- Holds the magnets on a servo motor's rotor should their glue let go.
- It goes over 24 magnets, 235 g in all, with their mass at a mean radius of 22.4 mm, and over a brass ring at each end. Magnets and rings share an outside diameter of 49.4 mm; the magnets' part is 62 mm long, each ring 2.5 mm.
- The stator's bore round it is 51 mm, and at least 0.4 mm must stay free on each side.
- Up to 6000 rpm. The stator's slots make the field ripple through this part, and heat from any current in it would reach the magnets.
- 5,000 a year.

At 6000 rpm the loose magnets would pull the band with 0.235 × 628² × 0.0224 / 2π = 330 N. A thin steel sleeve could hold that, but the rippling field would drive currents in it, right on top of the magnets. So the band is aramid fabric in epoxy, which does not conduct.

It is 0.3 mm thick. Over the magnets' 62 mm that is 18.6 mm², so the stress is 18 MPa, small for aramid. The outside comes to 50 mm and leaves 0.5 mm to the bore. More thickness would only widen the magnetic gap.

The cloth comes pre-impregnated. It is cut on a steel-rule die, wrapped on the rotor and cured hot, so it fits the magnets as they are and needs no press fit. At 67 mm it also covers both end rings, which gives its edges a firm seat and shuts in any chips of magnet.

The model, in CadQuery:

```python
"""Rotor band."""

import cadquery as cq

STACK_L = 66
SHEET = 0.5
END_SHEETS = 4  # at each end of the stator's stack of sheets, beyond the magnets' part
IRON_L = STACK_L - 2 * END_SHEETS * SHEET
CORE_D = 40
MAGNET_T = 4.7
MAGNET_D = CORE_D + 2 * MAGNET_T
BAND_T, RING_T = 0.3, 2.5

result = (
    cq.Workplane("XY")
    .circle(MAGNET_D / 2 + BAND_T)
    .circle(MAGNET_D / 2)
    .extrude(IRON_L + 2 * RING_T)
)
```
